A magnetron bolts to the side of a sheet waveguide whose 2 mm wall is too thin to hold screws. This part gives it a firm, flat seat.

- Datum: the antenna's axis, on the wall's outer face.
- The wall is flat from 47 mm on one side of the axis to 41.5 mm on the other, where a bend begins. The waveguide is 98 mm high, centred on the axis, with free space above and below.
- The wall has a 30 mm hole for the antenna. The tube's collar is 29.6 mm across and 4 mm long.
- The tube weighs 0.9 kg and reaches 96 mm outward. Its plate is 2 mm thick and takes four M5 × 8 screws at ±32 mm along the guide and ±49 mm in height.
- Good electrical contact all round the antenna.
- It goes through the brazing furnace with the waveguide.
- Yearly need: 300.

A plain 6061 plate does it, laser-cut to 80 × 114 mm with 4 mm corners and brazed flat to the wall. The braze gives contact all round the antenna, which screws through thin sheet would not.

The half width of 40 mm stops 1.5 mm short of the wall's bend, so the plate lies flat over its whole width. In height it reaches ±57 mm, which leaves 8 mm of metal beyond the screws' centres.

It is 8 mm thick. An M5 × 8 screw through the tube's 2 mm plate then holds on 6 mm of thread and ends 2 mm before the wall. The tube's 9 N, acting some 50 mm out, is under 0.5 N m and decides nothing.

Brazing softens the alloy, and ageing hardens it again only if it has cooled fast. So the waveguide is cooled by an air blast as soon as the braze has set, then aged, and only then is the plate drilled and tapped. The central hole is 30 mm, like the wall's.

The model, in build123d:

```python
"""Magnetron flange."""

from build123d import *

UP = (0, 0, 1)
DOWN = (0, 0, -1)
CUT = Mode.SUBTRACT


def grid(x, y, dx, dy):
    return [(x + i * dx / 2, y + j * dy / 2) for i in (-1, 1) for j in (-1, 1)]


ANTENNA = (124, 131)
MAGNETRON_FLANGE_T = 8
MAGNETRON_SCREWS = grid(*ANTENNA, 64, 98)


def block(x, y, z, mode=Mode.ADD, r=0):
    """A box between two x, two y and two z, with upright corners of radius r."""
    size, middle = [abs(b - a) for a, b in (x, y, z)], (sum(x) / 2, sum(y) / 2, min(z))
    with BuildSketch(Plane(middle)) as plan:
        RectangleRounded(size[0], size[1], r) if r else Rectangle(size[0], size[1])
    extrude(plan.sketch, amount=size[2], mode=mode)


def rods(starts, d, length, way=UP, mode=Mode.ADD):
    with Locations(*[Plane(start, z_dir=way) for start in starts]):
        Cylinder(d / 2, length, align=(Align.CENTER, Align.CENTER, Align.MIN), mode=mode)


def holes(mouths, d, depth, way=DOWN):
    rods(mouths, d, depth, way, CUT)


t = MAGNETRON_FLANGE_T
with BuildPart() as flange:
    block((-40, 40), (-57, 57), (0, t), r=4)
    holes([(0, 0, t)], 30, t)
    holes([(x - ANTENNA[0], z - ANTENNA[1], t) for x, z in MAGNETRON_SCREWS], 5, t)

result = flange.part
```
